One piece should cover the electronics of a palm-sized indoor quadcopter and guard its four propellers. We need 50,000 a year, and every gram costs flight time.

Measure from the centre of the circuit board's underside, z up. The board is 1 mm thick: a disc of 15.6 mm radius with arms along x and y. The arms are 4.2 mm wide from 13.5 to 18.5 mm out and taper to 3 mm at 23.7 mm. Screws of 1.4 mm come up through them at 17.3 mm and end at z = 3.8. An antenna wire curls at 10 mm radius, 7 mm up.

The propellers turn 34 mm out on each arm and are 40 mm across. Their blades sweep z = 9.6 to 12.1, and the tips z = 10.6 to 11.2. The whole may reach 67 mm from the centre.

It must take knocks against walls. In a hard landing the arms bend upward under 20 N at each motor. Buyers see the outside.

Light, tough and good-looking at this volume points to ABS, moulded in a straight pull and painted.

The dome is part of a ball of 17 mm radius with its centre 1 mm below the datum and a 0.9 mm wall. The blade tips pass it at about 1.2 mm. Each ring stands from z = 8 to 12.4, so it covers the whole blade. Its inner face leans out by 18 degrees at the lower edge and 35 degrees above, which lets the mould open upward and leaves about 2.6 mm to the tips.

At 50.4 mm across, on axes 48.1 mm apart, the rings merge. Hollow spokes carry knocks from those junctions to the dome, and a wall across each spoke's root keeps the dome's rim a closed hoop.

Four stubs sit astride the arms, each with a 2.8 mm boss and a 1.1 mm pilot hole for its screw. Their undersides curve 0.35 mm away from the arms, so a hard landing bends an arm over a length and not at one edge.

The model, in build123d:

```python
"""Main frame."""

from functools import cache
from math import cos, radians, sin, sqrt, tan
from build123d import *

ARM = 34  # centre to motor
HALF_SPAN = ARM / sqrt(2)  # half the distance between neighbouring motors
DRAFT = 1
WALL = 0.9  # the thinnest that ABS fills
DOME_R, DOME_SINK = 17, 1  # the ball's centre lies below the rim
RING_R, RING_MOUTH_R = 25.2, 24.5
RING_TOP, RING_BOTTOM, RING_LAND, RING_WALL = 12.4, 8, 0.8, 1.1
FLARE, SKIRT_LEAN = 35, 4  # a ring's inner face leans out so far above its knee, and below it
KNEE_Z, KNEE_R = 9.2, 4.5
GUSSET_FILLET, GUSSET_T, GUSSET_END = 5.2, 1.7, 38.5
EYE_AT, EYE_D, EYE_DEPTH = 35.4, 2.4, 0.6
RIDGE = [(12, 7.6), (23, 10.8), (33.5, RING_TOP)]  # top of a spoke: distance from the centre, height
ARCH = [(17.6, 0), (24, 5.4), (32, RING_BOTTOM)]  # lower edge of a spoke
SPOKE_CREST = 11.4
SPOKE_ROWS = [(HALF_SPAN, 0, 0), (21.5, 0.7, 0.1), (18, 1.7, 0.2), (12.5, 3.4, 0.2)]  # distance, drop, narrowing at the base
STUB_ROWS = [(14, 3.5, 7.2), (21.8, 2.8, 3), (23.7, 2.6, 2.7)]  # distance, half width, height
STUB_SKIRT = 1.4
STUB_WALL = 1
BULKHEAD_R = 16.2  # a wall across each hollow spoke keeps the dome's rim a closed hoop
BOARD_PLAY = 0.15
SADDLE_GAP = 0.35  # a stub's underside curves away from its arm, so that a hard landing bends the arm along its whole length
SCREW_AT = 17.3
PILOT_D = 1.1
PILOT_TOP = 4.4
BOSS_D = 2.8
BOARD_T = 1
NECK_HALF = 1.5
NECK_END = 25
ARM_ROOT = [(13.5, 2.1), (18.5, 2.1), (STUB_ROWS[-1][0], NECK_HALF), (NECK_END, NECK_HALF)]  # distance, half width
BOTTOM = (Align.CENTER, Align.CENTER, Align.MIN)
TOP = (Align.CENTER, Align.CENTER, Align.MAX)


def ring_face(wall, top, bottom=0):
    """A ring's inner face, or the back of that wall, as (radius, height): lower end, three points of the knee, upper end."""
    flare, lean = radians(FLARE), radians(SKIRT_LEAN)
    centre_r = RING_MOUTH_R - (RING_TOP - KNEE_Z) * tan(flare) + KNEE_R * cos(flare)
    centre_z = KNEE_Z - KNEE_R * sin(flare)
    knee = [(centre_r - (KNEE_R - wall) * cos(a), centre_z + (KNEE_R - wall) * sin(a)) for a in (lean, (lean + flare) / 2, flare)]
    (low_r, low_z), _, (high_r, high_z) = knee
    return [(low_r - (low_z - bottom) * tan(lean), bottom), *knee, (high_r + (top - high_z) * tan(flare), top)]


def funnel(wall):
    face = ring_face(wall, RING_TOP)
    with BuildPart() as part:
        with BuildSketch(Plane.XZ):
            with BuildLine():
                ThreePointArc(*face[1:4])
                Polyline(*face[3:], (0, RING_TOP), (0, 0), *face[:2])
            make_face()
        revolve(axis=Axis.Z)
    return part.part


def spoke(wall):
    """The roof that two neighbouring rings form, carried on into the dome; along x."""
    with BuildPart() as part:
        for x, drop, pinch in SPOKE_ROWS:
            right = [(HALF_SPAN - r, z - drop) for r, z in ring_face(wall, SPOKE_CREST - 1.6 * wall, drop)]
            right[0] = (right[0][0] - pinch, 0)
            left = [(-y, z) for y, z in reversed(right)]
            with BuildSketch(Plane.YZ.offset(x)):
                with BuildLine():
                    ThreePointArc(*right[1:4])
                    Polyline(*right[3:], *left[:2])
                    ThreePointArc(*left[1:4])
                    Polyline(*left[3:], *right[:2])
                make_face()
        loft()
    return part.part


def guard_body(wall):
    """A plate with four funnels and four spokes; with a wall, the room under them."""
    with BuildPart() as part:
        with BuildSketch():
            Circle(ARM + RING_R + 2)
            Rectangle(2 * HALF_SPAN, 2 * HALF_SPAN, rotation=45, mode=Mode.SUBTRACT)
        extrude(amount=RING_TOP)
        with PolarLocations(ARM, 4):
            add(funnel(wall), mode=Mode.SUBTRACT)
        with PolarLocations(0, 4, 45):
            add(spoke(wall))
    return part.part


@cache
def guard_top():
    """Rings and spokes as they are from above: the falling ridges and the eyes."""
    with BuildPart() as part:
        add(guard_body(0))
        with BuildSketch(Plane.XZ):
            with BuildLine():
                ThreePointArc(*RIDGE)
                Polyline(RIDGE[-1], (RIDGE[-1][0], RING_TOP + 1), (RIDGE[0][0], RING_TOP + 1), RIDGE[0])
            make_face()
        revolve(axis=Axis.Z, mode=Mode.SUBTRACT)
        with Locations((0, 0, RING_TOP)), PolarLocations(EYE_AT, 4, 45):
            Cylinder(EYE_D / 2, EYE_DEPTH, align=TOP, mode=Mode.SUBTRACT)
    return part.part


def guard_room():
    """What is cored out behind the rings and under gussets and spokes"""
    far, roof = ARM + RING_R + 1, [(r, z - GUSSET_T) for r, z in RIDGE]
    with BuildPart() as part:
        with BuildSketch(Plane.XZ):
            with BuildLine():
                ThreePointArc(*roof)
                Polyline(roof[-1], (GUSSET_END, roof[-1][1]), (GUSSET_END + 3, RING_TOP - RING_LAND), (far, RING_TOP - RING_LAND), (far, -1), (roof[0][0], -1), roof[0])
            make_face()
            with Locations((BULKHEAD_R + WALL / 2, RING_TOP)):
                Trapezoid(WALL + 2 * RING_TOP * tan(radians(DRAFT)), RING_TOP + 2, 90 - DRAFT, rotation=180, align=(Align.CENTER, Align.MIN), mode=Mode.SUBTRACT)
        revolve(axis=Axis.Z)
        add(guard_body(RING_WALL), mode=Mode.INTERSECT)
    return part.part


def stub(wall=0):
    """The gable over an arm's root, along x; with a wall, the room in it."""
    with BuildPart() as part:
        for x, half, high in STUB_ROWS:
            x, half, high = min(x, STUB_ROWS[-1][0] - wall), half - wall, high - 1.2 * wall
            eaves = half - 0.05
            with BuildSketch(Plane.YZ.offset(x)):
                with BuildLine():
                    Polyline((-eaves, STUB_SKIRT), (-half, 0), (half, 0), (eaves, STUB_SKIRT))
                    Bezier((eaves, STUB_SKIRT), (0, 2 * high - STUB_SKIRT), (-eaves, STUB_SKIRT))
                make_face()
        loft(ruled=True)
    return part.part


def dome(radius):
    with BuildPart() as part:
        with BuildSketch(Plane.XZ):
            with Locations((0, -DOME_SINK)):
                Circle(radius)
            Rectangle(radius, radius, align=(Align.MIN, Align.MIN), mode=Mode.INTERSECT)
        revolve(axis=Axis.Z)
    return part.part


@cache
def canopy():
    with BuildPart() as part:
        add(dome(DOME_R))
        with PolarLocations(0, 4):
            add(stub())
    return part.part


def arm_root(play=0):
    """The narrow part of a board arm; along x."""
    side = [(x, half + play) for x, half in ARM_ROOT]
    with BuildSketch() as sketch:
        Polygon(*[(x, -y) for x, y in side], *side[::-1], align=None)
    return sketch.sketch


def stub_room():
    """A stub is cored from below, round its screw boss, and sits astride the board's arm"""
    start, end, heel = ARM_ROOT[0][0], STUB_ROWS[-1][0], SCREW_AT + BOSS_D / 2 + 0.1
    with BuildPart() as groove:
        with BuildSketch(Plane.XZ):
            with BuildLine():
                Polyline((end, BOARD_T + SADDLE_GAP), (NECK_END, BOARD_T + SADDLE_GAP), (NECK_END, 0), (start, 0), (start, BOARD_T), (heel, BOARD_T))
                TangentArc((heel, BOARD_T), (end, BOARD_T + SADDLE_GAP), tangent=(1, 0))
            make_face()
        extrude(amount=BOSS_D, both=True)
        extrude(arm_root(BOARD_PLAY), 2 * BOARD_T, mode=Mode.INTERSECT)
    with BuildPart() as part:
        add(stub(STUB_WALL))
        with Locations((SCREW_AT, 0)):
            Cylinder(BOSS_D / 2, RING_TOP, align=BOTTOM, mode=Mode.SUBTRACT)
            Cylinder(PILOT_D / 2, PILOT_TOP, align=BOTTOM)
        add(groove.part)
    return part.part


@cache
def make_main_frame():
    far, room = ARM + RING_R + 1, guard_room()
    with BuildPart() as part:
        add(guard_top())
        add(room, mode=Mode.SUBTRACT)
        # the rings' lower edge, which arches down to the dome along the spokes
        with BuildSketch(Plane.XZ):
            with BuildLine():
                ThreePointArc(*ARCH)
                Polyline(ARCH[-1], (far, RING_BOTTOM), (far, -1), (ARCH[0][0], -1), ARCH[0])
            make_face()
        revolve(axis=Axis.Z, mode=Mode.SUBTRACT)
        # the clover outline
        with BuildSketch() as clover:
            with PolarLocations(ARM, 4):
                Circle(RING_R)
            Circle(HALF_SPAN)
            fillet([v for v in clover.vertices() if abs(abs(v.X) - abs(v.Y)) < 0.01], GUSSET_FILLET)
        extrude(amount=RING_TOP + 1, mode=Mode.INTERSECT)
        add(canopy())
        add(dome(DOME_R - WALL), mode=Mode.SUBTRACT)
        # the spokes' roots are cored from inside the dome
        add(room, mode=Mode.SUBTRACT)
        with PolarLocations(0, 4):
            add(stub_room(), mode=Mode.SUBTRACT)
    return part.part


result = make_main_frame()
```
